- Lifts one corner of a folding mini quadcopter of about 37 g: 0.09 N in a hover, 1.7 times that at full speed. Turns anticlockwise seen from above.
- Datum: motor axis; z up from the ground, mm.
- Motor: gives 0.4 N mm lastingly at 26,000 rpm; top speed 37,000 rpm. Shaft 0.8 across, from z 21.25 to 26.25.
- Motor cover under it: top at z 22.3.
- Body: its side is 21.3 from the axis when the arm is open.
- Folded, the blades lie over a roof 23.7 high. The next rotor's axis is then 11.5 away along the body, and both propellers are parked parallel, 50° from straight across.
- Nothing above z 30.
- It will hit walls and fingers, and must come off and go on by hand.
- 600,000 a year.

Hits on walls and fingers settle the material: polypropylene bends where a stiffer plastic would snap. It is moulded in one piece.

Two blades are the most that park side by side. At 50° the two propellers' centre lines are 11.5 × cos 50° = 7.4 mm apart, and the widest chord is 6.6 mm. The radius of 19.5 mm leaves 1.8 mm to the body.

The blade's angle falls from 38° at the root to 12° at the tip, because the tip moves faster. The section is a cambered aerofoil, 0.75 mm at its thickest so that it fills, with a tail tapered to 0.22 mm. Thinner blades would take less torque. The lowest edge is at about z 24.0, just over the roof's level.

The bore is 0.75 mm on a 0.8 mm shaft and grips over 3.35 mm. It is blind: the propeller is pushed until it bottoms, which sets a gap of 0.3 mm over the cover without a gauge.

CAD program (FreeCAD, mm):

```python
"""Propeller A."""

import math
import FreeCAD as App
import Part
from FreeCAD import Vector

LEAD_IN = 0.3
MOTOR_TOP = 21.25
SHAFT_LENGTH = 5
PROP_R, PROP_HUB_R, PROP_FOOT, PROP_TOP, PROP_BORE, PROP_DIMPLE = 19.5, 1.6, 22.6, 27.2, 0.75, (1.0, 0.3)
BLADE = [(1, 1.1, -1.1, 38), (3, 1.6, -1.8, 32), (5.5, 2.2, -2.5, 26), (8, 2.7, -3, 22), (10.5, 3, -3.3, 19), (13, 3.2, -3.4, 17),
         (15.2, 3.1, -3.2, 15), (17, 2.7, -2.7, 14), (18.3, 2, -2, 13), (19.1, 1.2, -1.2, 12), (PROP_R, 0.4, -0.4, 12)]
BLADE_Z, BLADE_CAMBER, BLADE_EDGE = 25.3, 0.03, 0.22  # the camber is a share of the chord
BLADE_THICK, TIP_THICK = 0.75, 0.45  # the mould's least wall, between a round nose and a tapered tail
AEROFOIL = [(0, 0), (0.06, 0.7), (0.18, 0.98), (0.36, 1), (0.58, 1), (0.8, 0.88), (1, 0)]  # shares of the chord and of the thickness over the edge's


def aerofoil(row, side):
    """Points from a blade's leading edge to its trailing edge: on its top (1), its middle (0) or its underside (-1)."""
    r, lead, trail, pitch = row
    chord, slope, thick = lead - trail, math.tan(math.radians(pitch)), BLADE_THICK if r < PROP_R else TIP_THICK
    points = []
    for t, share in AEROFOIL:
        y, half = lead - t * chord, (BLADE_EDGE + (thick - BLADE_EDGE) * share) / 2
        points.append(Vector(r, y, BLADE_Z + y * slope + 4 * BLADE_CAMBER * chord * t * (1 - t) + side * half * math.hypot(1, slope)))
    return points


def blade_curve(points):
    curve = Part.BSplineCurve()
    curve.interpolate(Points=points, Parameters=[0, 0.8, 2, 3.7, 5.8, 8, 10])
    return curve.toShape()


def make_propeller_a():
    """Turns anticlockwise seen from above. Its bore is blind, and bottoms on the shaft's end."""
    bore, seat, (dimple, deep) = PROP_BORE / 2, MOTOR_TOP + SHAFT_LENGTH, PROP_DIMPLE
    sections = []
    for row in BLADE:
        top, under = aerofoil(row, 1), aerofoil(row, -1)
        sections.append(Part.Wire([blade_curve(top), Part.makeLine(top[-1], under[-1]), blade_curve(under), Part.makeLine(under[0], top[0])]))
    blade = Part.makeLoft(sections, True, False, False, 8)
    profile = [(bore + 0.2, PROP_FOOT), (PROP_HUB_R - 0.08, PROP_FOOT), (PROP_HUB_R, BLADE_Z), (PROP_HUB_R - 0.03, PROP_TOP - 0.2), (PROP_HUB_R - 0.25, PROP_TOP),
               (dimple / 2, PROP_TOP), (dimple / 2 - 0.05, PROP_TOP - deep), (0, PROP_TOP - deep), (0, seat), (bore, seat), (bore, PROP_FOOT + LEAD_IN)]
    points = [Vector(x, 0, z) for x, z in profile]
    hub = Part.Face(Part.makePolygon(points + points[:1])).revolve(Vector(0, 0, 0), Vector(0, 0, 1), 360)
    return hub.fuse([blade, blade.rotated(Vector(0, 0, 0), Vector(0, 0, 1), 180)]).removeSplitter()


result = make_propeller_a()
Part.show(result)
```
